- Last reduction gear before the output of a small servo: takes torque from one pinion and hands it to the output wheel.
- Turns on a fixed, hardened 1.2 mm pin. Datum: the pin's axis, and the top of the gear below on the same pin (z 0). A boss closes the space at z 4.35.
- Driven by 11 teeth, module 0.2, shift +0.3, axis 4.6 mm away, z -0.25 to 1.80.
- Drives 29 teeth, module 0.25, shift -0.3, axis 5.0 mm away on the other side, z 1.85 to 4.35. Below that wheel its shaft is 2.5 mm thick.
- Pressure angle 25° throughout.
- At stall: 34 N from the driver, 76 N on the output wheel; 264 rpm unloaded.
- Little backlash, as play shows at the output.
- Greased. 30,000 a year.

The centres settle the teeth: 35 at module 0.2 for the wheel and 11 at module 0.25 for the pinion. Over its tips the wheel measures 7.26 mm, which clears the output shaft by 5.0 − 3.63 − 1.25 = 0.12 mm.

The wheel is 1.5 mm wide, leaving 0.3 mm below the output wheel. A hob cannot run out in 0.3 mm, so wheel and pinion are moulded in metal as one piece. 42CrMo4, hardened through, suits teeth that carry 76 N and are too fine for a carburised case.

The pinion runs the full height of 4.25 mm. That covers all but 0.05 mm of the output wheel and gives the gear a long bearing on its pin against tilting. The bore is 1.22 mm, reamed before hardening, with 0.53 mm of steel between it and the tooth roots. Teeth are thinned by only 0.006 mm to keep play small.

CAD program (build123d, mm):

```python
"""Fourth gear. z = 0 is its underside; midway in its 0.1 mm float that lies 0.05 above the top of the gear below."""

import math
from build123d import *

DECK = 15.8
BOSS_H = 0.25
STAGES = [(0.2, 10, 32, 0.5), (0.2, 11, 35, 0.5), (0.2, 11, 35, 0.8), (0.2, 11, 35, 1.5), (0.25, 11, 29, 2.5)]
PRESSURE_ANGLE, SHIFT, ADDENDUM = 25, 0.3, 0.95  # pinions shifted out, wheels in
THINNING = [0.015, 0.015, 0.01, 0.006, 0.006]  # of each tooth, by stage: about 0.3 degrees of play at the output
WHEEL_GAP, END_PLAY = 0.3, 0.05  # between wheels, and above each gear: the two on a pin float a third of the gap
CENTRES = [module * (pinion + wheel) / 2 for module, pinion, wheel, _ in STAGES]
OUTPUT_X = 7.0
PIN_B_X = OUTPUT_X - CENTRES[4]
PIN_A_X = PIN_B_X - CENTRES[1]
MOTOR_X = PIN_A_X - CENTRES[0]
AXES = [MOTOR_X, PIN_A_X, PIN_B_X, PIN_A_X, PIN_B_X, OUTPUT_X]  # stage n runs from axis n to the next
WHEEL_Z = [DECK + BOSS_H + WHEEL_GAP * n + sum(stage[3] for stage in STAGES[:n]) for n in range(5)]  # undersides
TRAIN_TOP = WHEEL_Z[4] + STAGES[4][3]
PIN_A_D = 1.0
PIN_B_D = 1.2
GEAR_BORES = [pin + 0.02 for pin in (PIN_A_D, PIN_B_D) * 2]  # reamed


def polar(radius, degrees):
    return radius * math.cos(math.radians(degrees)), radius * math.sin(math.radians(degrees))


def involute_teeth(module, teeth, shift, thinning, clock):
    """Outline of a spur gear with round roots; its first tooth points to the angle clock."""
    alpha, pitch = math.radians(PRESSURE_ANGLE), 360 / teeth
    radius = module * teeth / 2
    base, tip, root = radius * math.cos(alpha), radius + module * (ADDENDUM + shift), radius - module * (1.25 - shift)
    thick = module * (math.pi / 2 + 2 * shift * math.tan(alpha)) - thinning
    foot = root + 0.3 * module

    def half_tooth(r):
        roll = math.acos(min(base / r, 1))
        return math.degrees(thick / (2 * radius) + math.tan(alpha) - alpha - math.tan(roll) + roll)

    radii = [foot + (tip - foot) * k / 5 for k in range(6)]
    with BuildLine() as tooth:
        for side in (-1, 1):
            Spline([polar(r, side * half_tooth(r)) for r in radii])
        ThreePointArc([polar(tip, side * half_tooth(tip)) for side in (-1, 0, 1)])
        ThreePointArc(polar(foot, half_tooth(foot)), polar(root, pitch / 2), polar(foot, pitch - half_tooth(foot)))
    with BuildSketch() as outline:
        make_face([edge.rotate(Axis.Z, clock + k * pitch) for k in range(teeth) for edge in tooth.edges()])
    return outline.sketch


def pinion_teeth(stage):
    """A tooth points at the wheel that it drives."""
    module, teeth, _, _ = STAGES[stage]
    return involute_teeth(module, teeth, SHIFT, THINNING[stage], 0 if AXES[stage + 1] > AXES[stage] else 180)


def wheel_teeth(stage):
    """A gap points at the pinion that drives it."""
    module, _, teeth, _ = STAGES[stage]
    return involute_teeth(module, teeth, -SHIFT, THINNING[stage], (180 if AXES[stage + 1] > AXES[stage] else 0) + 180 / teeth)


def gear_height(stage):
    """A compound gear reaches up to the wheel or boss above it on the same pin."""
    return [*WHEEL_Z, TRAIN_TOP][stage + 2] - END_PLAY - WHEEL_Z[stage]


stage = 3

wheel, pinion, height = wheel_teeth(stage), pinion_teeth(stage + 1), gear_height(stage)
with BuildPart() as gear:
    extrude(wheel, amount=STAGES[stage][3])
    extrude(pinion, amount=height)
    with Locations(Plane.XY.rotated((180, 0, 0))):
        CounterSinkHole(GEAR_BORES[stage] / 2, GEAR_BORES[stage] / 2 + 0.1, counter_sink_angle=90)

result = gear.part
```
